Design the bracket that holds one sprung suction-cup stem on an upright of a robot's take-out tool.

Datum: the pivot bolt, on the upright's face.

- Upright: flat steel 27 mm wide, with two parallel slots 5.5 mm wide and 13 mm apart, for M4 bolts. The pivot bolt is in the slot nearer the stem, 7 mm from the upright's edge.
- Stem: its axis is parallel to the slots, 22 mm out from the face and 14.5 mm sideways from the pivot bolt. It runs in an M10 threaded bush, held by nuts 13 mm across flats that need flat faces on both sides.
- The stem must tilt at least 10° each way in the upright's plane.
- Load: 19 N along the stem, and 4.7 N sideways 90 mm above the bush's seat.
- Bends have an inside radius of one sheet thickness.

1,000 a year.

The bush needs a flat seat square to the upright, so the bracket is an angle: a flange on the upright and a shelf for the bush. I cut it by laser from 1.9 mm S235, bend it once on a 1.9 mm radius and zinc plate it.

The flange has a 4.5 mm pivot hole and, 13 mm away, an arc slot that gives 12° each way. Both bolts stay in the upright's slots while the tab tilts.

The shelf's top is 13 mm above the pivot. It ends in an 11 mm radius round a 10.2 mm hole, which leaves a full seat for the nuts.

The bend is 18 mm long and carries the most. The pull gives 19 x 21 = 400 N mm and the side load 4.7 x 90 = 423 N mm. Over a section modulus of 18 x 1.9² / 6 = 10.8 mm³ that is 76 MPa, a third of the yield stress.

The model, in build123d:

```python
"""Right tab."""

from build123d import *

CLEAR = {4: 4.5, 5: 5.5}
PAIR = 13  # between the two screws of every bracket
THIN = 1.9
SWING = 12
TAB_OUT, TAB_SIDE, TAB_RISE, TAB_R, TAB_NECK, TAB_RIM, TAB_HOLE = 22, 14.5, 13, 11, 18, 5.3, 10.2


def swivel_holes(start, end):
    """A pivot hole at the origin, and the arc slot for the second bolt between two bearings."""
    with BuildSketch() as holes:
        Circle(CLEAR[4] / 2)
        SlotArc(Edge.make_circle(PAIR, start_angle=start, end_angle=end), CLEAR[4])
    return holes.sketch


def bend_section(t):
    """A quarter bend in the corner of the first quadrant."""
    with BuildSketch() as bend:
        with Locations((2 * t, 2 * t)):
            Circle(2 * t)
            Circle(t, mode=Mode.SUBTRACT)
        Rectangle(2 * t, 2 * t, align=Align.MIN, mode=Mode.INTERSECT)
    return bend.sketch


def tab_shelf():
    """x runs out from the upright, y along the bend from the pivot bolt."""
    near = TAB_SIDE - TAB_R
    with BuildSketch() as shelf:
        far = Vector(TAB_OUT, TAB_SIDE) + Vector(0, TAB_R).rotate(Axis.Z, 15)
        Polygon((2 * THIN, near), (TAB_OUT, near), (far.X, far.Y), (2 * THIN, near + TAB_NECK), align=None)
        with Locations((TAB_OUT, TAB_SIDE)):
            Circle(TAB_R)
            Circle(TAB_HOLE / 2, mode=Mode.SUBTRACT)
    return shelf.sketch


def tab_flange():
    """x runs along the bend from the pivot bolt, y toward the shelf."""
    near, top = TAB_SIDE - TAB_R, TAB_RISE - 2 * THIN
    low = top - 0.6
    with BuildSketch() as flange:
        Polygon((near + TAB_NECK, top), (near, top), (near, low), (-PAIR - TAB_RIM, low), (-PAIR - TAB_RIM, -low),
                (near, -low), (near + TAB_NECK, top - TAB_RIM), align=None)
        fillet([v for v in flange.vertices() if v.X < 0], TAB_RIM + 1)
        fillet([v for v in flange.vertices() if v.X > 0 and v.Y < low - 1], TAB_RIM + 1)
        add(swivel_holes(180 - SWING, 180 + SWING), mode=Mode.SUBTRACT)
    return flange.sketch


with BuildPart() as tab:
    extrude(Plane.YZ * tab_flange(), THIN, dir=(1, 0, 0))
    bend = Plane((0, TAB_SIDE - TAB_R, TAB_RISE), x_dir=(1, 0, 0), z_dir=(0, 1, 0))
    extrude(bend * bend_section(THIN), TAB_NECK, dir=(0, 1, 0))
    extrude(Plane.XY.offset(TAB_RISE) * tab_shelf(), THIN, dir=(0, 0, -1))

result = tab.part
```
